Each arm of a small quadcopter has a lamp shining straight down, which must come off for motor repairs. This part carries the lamp. Datum: floor under the motor axis, x outward along the arm, z up, mm.

- Lamp: 3 mm LED, flange 3.8 across and 1.0 thick, 4.3 from the flange's underside to the tip, axis at x −13.4. Legs 2.54 apart, leads going up.
- Motor pod above: flat face at z 24, and an upright face at x −9.5. A slit about 1.5 wide runs along the middle of both, and the lamp's leads go up through it into the arm.
- In the upright face is a tunnel 2.8 wide × 3.4 high, centred at z 21.6. It opens at x −7 into a shaft 3.5 wide, which tweezers can reach from below.
- No separate fasteners, no glue; removable without damage.
- Keep above z 15, clear of the ground.
- 400,000 a year.

The tunnel with a wider shaft behind it invites a snap. Two prongs 0.6 thick enter the tunnel, bend inward about 0.3 each, and spring out behind its shoulders. Tweezers in the shaft squeeze them together again. Unfilled nylon takes that bending, and the piece is injection moulded.

The body is an open-topped box, rounded at the end away from the motor, 5.3 wide with 0.6 walls. It closes against the pod's two faces, and the lamp's legs and leads have the whole inside to turn upward. With the top open, one core forms the interior.

The LED drops in from above through a 3.05 hole in the floor. Its 3.8 flange is pressed into a ring 3.72 across with a tapered lead-in, which holds it without glue. The floor's underside is at z 19.2, so only the lamp itself hangs lower.

The part in CadQuery (millimetres):

```python
"""Lamp holder."""

import cadquery as cq

FINE_DRAFT = 0.6
LEAD_IN = 0.3
GLUE_GAP = 0.1
SOCKET_BOTTOM = 24
BLOCK_END = -9.5
TUNNEL_H = 3.4
TUNNEL_Z = 21.6
SHAFTWAY_X = (-7, -5.3)
LAMP_X = -13.4
LAMP_FLANGE_D = 3.8
LAMP_FLANGE_T = 1
HOLDER_W, HOLDER_WALL, HOLDER_BOTTOM = 5.3, 0.6, 19.2
LAMP_HOLE_D, LAMP_GRIP = 3.05, 0.08  # the flange is pressed into a ring
PRONG_Y, PRONG_BARB, PRONG_NOSE = 0.75, 0.35, 1
LAMP_SEAT_Z = HOLDER_BOTTOM + HOLDER_WALL


def outline(z, inset):
    r, end = HOLDER_W / 2 - inset, BLOCK_END - inset
    return (
        cq.Workplane("XY", origin=(0, 0, z))
        .moveTo(LAMP_X, -r)
        .lineTo(end, -r)
        .lineTo(end, r)
        .lineTo(LAMP_X, r)
        .threePointArc((LAMP_X - r, 0), (LAMP_X, -r))
        .close()
    )


holder = outline(SOCKET_BOTTOM, 0).extrude(HOLDER_BOTTOM - SOCKET_BOTTOM, taper=FINE_DRAFT)
holder = holder.cut(
    outline(SOCKET_BOTTOM, HOLDER_WALL).extrude(LAMP_SEAT_Z - SOCKET_BOTTOM, taper=FINE_DRAFT)
)

# grips the flange of a 3 mm LED
ring = (
    cq.Workplane("XY", origin=(LAMP_X, 0, LAMP_SEAT_Z))
    .circle((HOLDER_W - HOLDER_WALL / 2) / 2)
    .circle((LAMP_FLANGE_D - LAMP_GRIP) / 2)
    .extrude(LAMP_FLANGE_T + LEAD_IN)
)
lead_in = cq.Workplane(
    obj=cq.Solid.makeCone(
        (LAMP_FLANGE_D - LAMP_GRIP) / 2,
        LAMP_FLANGE_D / 2 + 0.1,
        LEAD_IN,
        cq.Vector(LAMP_X, 0, LAMP_SEAT_Z + LAMP_FLANGE_T),
    )
)
lamp_hole = (
    cq.Workplane("XY", origin=(LAMP_X, 0, HOLDER_BOTTOM))
    .circle(LAMP_HOLE_D / 2)
    .extrude(2 * HOLDER_WALL)
)
holder = holder.union(ring).cut(lead_in).cut(lamp_hole)

low, back = TUNNEL_Z - (TUNNEL_H - GLUE_GAP) / 2, PRONG_Y + HOLDER_WALL
catch, root = SHAFTWAY_X[0], BLOCK_END - HOLDER_WALL / 2

# two prongs snap into the pod; tweezers in the shaftway let them go
prong = (
    cq.Workplane("XY", origin=(0, 0, low))
    .polyline([
        (root, PRONG_Y),
        (catch + PRONG_NOSE, PRONG_Y),
        (catch + PRONG_NOSE, back - 0.15),
        (catch + LEAD_IN, back + PRONG_BARB),
        (catch + 0.05, back + PRONG_BARB),
        (catch + 0.05, back),
        (root, back),
    ])
    .close()
    .extrude(TUNNEL_H - GLUE_GAP)
)
slot = (
    cq.Workplane("XY", origin=(root, 0, low))
    .rect(2 * HOLDER_WALL, 2 * PRONG_Y)
    .extrude(SOCKET_BOTTOM - low)
)
holder = holder.union(prong).union(prong.mirror("XZ")).cut(slot)

result = holder
```
